What it does: stops air from slipping past the paper filter of a robot vacuum, between the filter's frame and the wall of its well.

- Datum: centre of the well, at the level of a shelf that runs round it; z up, mm.
- Well wall: 134.2 × 53.2 at the shelf, corner radius about 4, opening upward by 0.6° a side. At the end where the filter's pull tab lies, this wall is only 4 high; above it the well is 6.2 longer, to make room for the tab.
- Inner edge of the shelf: 130.6 × 49.6.
- Filter frame: 129.9 × 48.9 at this height, corner radius about 2. It is pushed down through the seal and pulled up again by hand.
- The filter's pull tab passes 7.7 above the shelf.
- Pressure across the seal: up to about 3,000 Pa. Fine dust.
- 200,000 a year, two per product.

The gap round the frame is about 2.15 mm wide. A ring of soft closed-cell foam 3 mm wide fills it and is squeezed by nearly a third; open-cell foam, squeezed so little, would let air and fine dust through. That takes up the scatter of frame and well, and the filter still goes in by hand.

Outside, the ring measures 134.2 × 53.2 mm and matches the wall at the shelf. Inside it is 128.2 × 47.2 mm, so the frame pushes it outward by about 0.85 mm on each side. It is 4 mm high, which gives the frame a broad band to slide on, ends level with the low wall at the tab's end and stays well below the pull tab.

The ring has the same section all round and flat faces, so it is cut from 4 mm sheet on a steel-rule die. The outer 1.8 mm of the lower face sits on the shelf and must be glued there, or the frame may drag the ring out when the filter is pulled up.

The part in build123d (millimetres):

```python
"""Filter seal."""

from build123d import *

FILTER_L = 130
FILTER_W = 49
WELL_X = -3.1
WELL_Y = -88.8
MOUTH = 2.3
SEAL_Z = (46.2, 50.2)
SEAL_W = 3


def rect(x0, x1, y0, y1, r=0):
    with BuildSketch() as s, Locations(((x0 + x1) / 2, (y0 + y1) / 2)):
        RectangleRounded(abs(x1 - x0), abs(y1 - y0), r) if r else Rectangle(abs(x1 - x0), abs(y1 - y0))
    return s.sketch


def drafted(sketch, z0, z1, draft=0, plane=Plane.XY, twin=False):
    """Extrudes a sketch from z0, where it has its full size, to z1. twin: also on the left side."""
    solids = []
    for face in sketch.faces():
        solid = Solid.extrude(face.moved(Pos(0, 0, z0)), (0, 0, z1 - z0))
        if draft:
            sides = [f for f in solid.faces() if abs(f.normal_at().Z) < 0.5]
            solid = solid.draft(sides, Plane((0, 0, z0), z_dir=(0, 0, z1 - z0)), draft)
        solids.append(solid.moved(plane.location))
    return solids + [solid.mirror(Plane.YZ) for solid in solids if twin]


def pad(*args, **more):
    add(drafted(*args, **more))


def filter_well(grow, tab=False):
    """The filter's outline, grown; tab: with room for its tab."""
    return rect(WELL_X - FILTER_L / 2 - grow, (-WELL_X if tab else WELL_X) + FILTER_L / 2 + grow, WELL_Y - FILTER_W / 2 - grow, WELL_Y + FILTER_W / 2 + grow, 2 + grow)


inner = MOUTH - 0.2 - SEAL_W
tab = False
height = SEAL_Z[1] - SEAL_Z[0]

with BuildPart() as p:
    pad(Pos(-WELL_X, -WELL_Y) * (filter_well(inner + SEAL_W, tab) - filter_well(inner, tab)), 0, height)

result = p.part
```
